One long wall of a table football cabinet, which also carries the folding legs. 20,000 a year, for dry rooms.

Positions are (along, down) in mm from the middle of the top edge; plus is to the right, seen on the inner face.

- Eight rod bearings, 18 mm bodies with a 3.8 mm key on the lower edge: ±65.25, ±195.75, ±326.25, ±456.75, all 18 down.
- Ball inlet, 39.75 mm body: (0, 33).
- Five leg bushes, 11 mm, 8 long: (-418.5, 119.5), (-365, 112), (-315, 112), (333, 112), (383, 112). The legs' pivots are at -365 and 333.
- M6 bolts: ±562, at 32 and 110 down. M4 screws: (±176, 97).
- The field, 6 thick and 1,049 long, has its underside 89 down and runs 4.5 past the inner face.
- End boxes reach ±602.
- A person leans on the top edge with 300 N, which can put 1.7 kN on the bush at (383, 112).

The wall is a flat board full of holes, so I rout it from 12 mm MDF and paint it. Every hole goes through and the one groove is on the inner face, so all the work is done from that side.

The groove is 6.6 mm wide for the 6 mm field and 5 mm deep, which leaves 7 mm of board behind it. At 1,210 mm the wall runs 3 mm past each end box. At 135 mm deep it keeps 10 mm of board under the lowest bush hole.

A 300 N lean midway between pivots 698 mm apart gives 52 N·m. The weakest section is at the 40 mm inlet hole, and it sees about 3 MPa, which MDF carries easily. The bush load is harder: 1.7 kN on 11 x 8 mm is 19 MPa, which has to be tested.

Each bearing hole is 18 mm with a 4 mm hole on its lower edge for the key.

The model, in FreeCAD:

```python
"""Far side. Y runs down from the middle of the top edge and the inner face is at Z = 12.

Seen on that face with the top edge up, X runs to the left, so along is -X.
"""

from math import cos, radians, sin
import FreeCAD as App
import Part
from FreeCAD import Vector

LENGTH = 1210
DEPTH = 135
BOARD = 12
FIELD_DOWN, FIELD_T, FIELD_PLAY = 83, 6, 0.5
FIELD_UNDER = FIELD_DOWN + FIELD_T
GROOVE_W, SIDE_GROOVE, GOAL_GROOVE = 6.6, 5, 3
GROOVE_DOWN = FIELD_UNDER - GROOVE_W / 2
BRACE_ALONG, BRACE_SCREW_DOWN = 176, 97
SERVE_DOWN = 33
SERVE_HOLE = 40
BOX_ALONG = 562
BOX_W = 80
CORNER_BOLTS = (32, 110)
FIELD_L = 2 * (BOX_ALONG - BOX_W / 2 + GOAL_GROOVE - FIELD_PLAY)
PIVOT_DOWN = 112
L_PIVOT = -365
STRAIGHT_PIVOT = 333
SPACER_HOLE = 11
LOCK_R, STORE_R, STORE_ANGLE = 50, 54, 8
STORE_LOCK = (STORE_R * sin(radians(STORE_ANGLE)), -STORE_R * cos(radians(STORE_ANGLE)))
UPPER_LOCK = (STRAIGHT_PIVOT + LOCK_R, PIVOT_DOWN)
LOWER_LOCK = (L_PIVOT + STORE_LOCK[1], PIVOT_DOWN + STORE_LOCK[0])
LEG_HOLES = [LOWER_LOCK, (L_PIVOT, PIVOT_DOWN), (L_PIVOT + LOCK_R, PIVOT_DOWN), (STRAIGHT_PIVOT, PIVOT_DOWN), UPPER_LOCK]
ROD_PITCH = 130.5
ROD_DOWN = 18
ROWS = [("Red", 1, -20, -2), ("Red", 2, 90, 61), ("Blue", 3, 85, 27), ("Red", 5, 45, 70),
        ("Blue", 5, 45, 54), ("Red", 3, 0, 12), ("Blue", 2, 70, 28), ("Blue", 1, 85, 79)]
ROD_ALONG = [(3.5 - k) * ROD_PITCH for k in range(len(ROWS))]
BEARING_HOLE = 18
KEY_D = 4
M6_CLEAR = 6.6
PANEL_CLEAR = 4.5
BOTH = (-1, 1)


def side_holes(hand):
    """The holes of a side panel by diameter, each as (X, Y); hand is -1 for this wall, 1 for the one opposite."""
    holes = {
        PANEL_CLEAR: [(s * BRACE_ALONG, BRACE_SCREW_DOWN) for s in BOTH],
        M6_CLEAR: [(s * BOX_ALONG, down) for s in BOTH for down in CORNER_BOLTS],
        SPACER_HOLE: LEG_HOLES,
        KEY_D: [(along, ROD_DOWN + BEARING_HOLE / 2) for along in ROD_ALONG],
        BEARING_HOLE: [(along, ROD_DOWN) for along in ROD_ALONG],
        SERVE_HOLE: [(0, SERVE_DOWN)],
    }
    return {d: [(hand * along, down) for along, down in spots] for d, spots in holes.items()}


hand = -1

side = Part.makeBox(LENGTH, DEPTH, BOARD, Vector(-LENGTH / 2, 0, 0))
for d, spots in side_holes(hand).items():
    # Key and bearing holes overlap; their seams go in the overlap, so each wall stays one face
    seam = -90 if d == KEY_D else 90
    drills = []
    for x, y in spots:
        drill = Part.makeCylinder(d / 2, BOARD, Vector(x, y, 0))
        drill.rotate(Vector(x, y, 0), Vector(0, 0, 1), seam)
        drills.append(drill)
    side = side.cut(drills)

x = FIELD_L / 2 + FIELD_PLAY
r = GROOVE_W / 2
z = BOARD - SIDE_GROOVE
top, bottom = GROOVE_DOWN - r, GROOVE_DOWN + r
outline = Part.Wire([
    Part.LineSegment(Vector(-x, top, z), Vector(x, top, z)).toShape(),
    Part.Arc(Vector(x, top, z), Vector(x + r, GROOVE_DOWN, z), Vector(x, bottom, z)).toShape(),
    Part.LineSegment(Vector(x, bottom, z), Vector(-x, bottom, z)).toShape(),
    Part.Arc(Vector(-x, bottom, z), Vector(-x - r, GROOVE_DOWN, z), Vector(-x, top, z)).toShape(),
])
side = side.cut(Part.Face(outline).extrude(Vector(0, 0, SIDE_GROOVE)))

result = side
Part.show(result)
```
